The tilting camera of a small drone sits in a tub that is open at one side. This part closes it, keeps the camera in place and carries one pivot. Datum: tilt axis and the middle of the camera's width; mm.

- Tub: the rim is 3.8 from the middle. Its outline is a barrel of 5.4 radius with a box 7.8 deep, reaching 10.7 above the axis and 2.4 behind it. Walls are 1.1.
- Camera: 6.5 square, centred 5 above the axis, with its back in line with the axis.
- Nose wall beside it: 5.15 from the middle, with a 3.2 pivot bore.
- Stops for 90° of tilt: a ledge 2.3 below the axis and a face 0.5 behind it.
- Glued joint, closed by hand.
- 50,000 a year.

Between the tub's rim and the nose wall there are 1.35 mm. The lid takes 1.2 mm of it and leaves 0.15 mm to turn freely. Its outline follows the tub's, so the joint is flush.

Outside, it carries a 3 mm trunnion and a 1.8 mm stop pin, 4.2 mm from the axis, which meets the two stops 90° apart.

Three features reach inward. Half a ring, 1 mm long and 0.06 mm clear of the barrel's wall, keeps the lid from slipping down, forward or back while the glue sets. It fills only the barrel's lower half, so on its own it would let the lid slip up by about 0.3 mm, until the finger meets the tub's rounded top corner. That is more than the 0.2 mm of play that the trunnions have in their bores. So a rib lies under the tub's roof: 1 mm long, from 0.5 mm behind the axis to 3 mm ahead of it, and from 8.6 to 9.54 mm above it. It runs into the finger, whose top is at 9 mm, so no thin slit is left between them to mould. The rib stays 0.06 mm below the roof (10.7 - 1.1 = 9.6) and 0.35 mm above the camera, and keeps the lid's trunnion in line with the other one. A finger 2.8 mm long passes 0.05 mm behind the camera, so the camera can't be pushed back out of its opening.

All of this lies along the trunnion's direction, so a plain two-part mould makes it. ABS bonds well to an ABS tub.

The part in build123d (millimetres):

```python
"""Camera lid."""

from functools import cache
from math import cos, radians, sin, tan
from build123d import *

WALL = 1.2
DRAFT = 0.6
CAMERA_W = 10
CAMERA_R = 5.4
CAMERA_TOP = 10.7
CAMERA_BACK = 2.4
LENS_Z = 5
CAMERA_RIM = CAMERA_W / 2 - WALL
CAMERA_WALL = 1.1
TRUNNION_D = 3
STOP_D = 1.8
STOP_R = 4.2
STOP_ANGLE = -20
ADD = Mode.ADD
CUT = Mode.SUBTRACT
FAR = 100  # a cut that runs right out of the piece


def lean(height, angle=DRAFT):
    return height * tan(radians(angle))


def polar(r, angle):
    return r * cos(radians(angle)), r * sin(radians(angle))


def rectangle(plane, u0, u1, v0, v1, r=0):
    with BuildSketch(plane) as sketch:
        with Locations(((u0 + u1) / 2, (v0 + v1) / 2)):
            RectangleRounded(abs(u1 - u0), abs(v1 - v0), r) if r else Rectangle(abs(u1 - u0), abs(v1 - v0))
    return sketch.sketch


def circles(plane, points, d):
    with BuildSketch(plane) as sketch:
        with Locations(*points):
            Circle(d / 2)
    return sketch.sketch


def camera_outline(plane, inset=0, front=0):
    """A barrel round the trunnions, with the lens box standing on it; front sets the box's face further back."""
    with BuildSketch(plane) as sketch:
        Circle(CAMERA_R - inset)
        with Locations((-CAMERA_R + inset + front, 0)):
            Rectangle(CAMERA_R + CAMERA_BACK - 2 * inset - front, CAMERA_TOP - inset, align=Align.MIN)
        fillet(sketch.vertices().group_by(Axis.Y)[-1], 0.5)
    return sketch.sketch


def camera_pins(side):
    """A trunnion and a stop pin"""
    for at, d in (((0, 0), TRUNNION_D), (polar(STOP_R, STOP_ANGLE), STOP_D)):
        extrude(circles(Plane.YZ.offset(side * (CAMERA_W / 2 - 0.1)), [at], d), side * 1.25)


def camera_box(x0, x1, inset=0, front=0, mode=ADD):
    """The outline from x0 to x1, with draft."""
    loft([camera_outline(Plane.YZ.offset(x), inset + lean(abs(x - x0)), front) for x in (x0, x1)], ruled=True, mode=mode)


@cache
def make_camera_lid():
    inside = Plane.YZ.offset(CAMERA_RIM)
    with BuildPart() as lid:
        camera_box(CAMERA_RIM, CAMERA_W / 2)
        camera_pins(1)
        # a finger behind the camera module, a rib under the tub's roof, and a pilot in the barrel
        extrude(rectangle(inside, 0.05, CAMERA_BACK - CAMERA_WALL - 0.1, LENS_Z - 2, CAMERA_TOP - CAMERA_WALL - 0.6), -2.8)
        extrude(rectangle(inside, -3, 0.5, LENS_Z + 3.6, CAMERA_TOP - CAMERA_WALL - 0.06), -1)
        with BuildSketch(inside):
            Circle(CAMERA_R - CAMERA_WALL - 0.06)
            Circle(CAMERA_R - CAMERA_WALL - WALL, mode=CUT)
            Rectangle(FAR, FAR, align=(Align.CENTER, Align.MIN), mode=CUT)
        extrude(amount=-1)
    return lid.part


result = make_camera_lid()
```
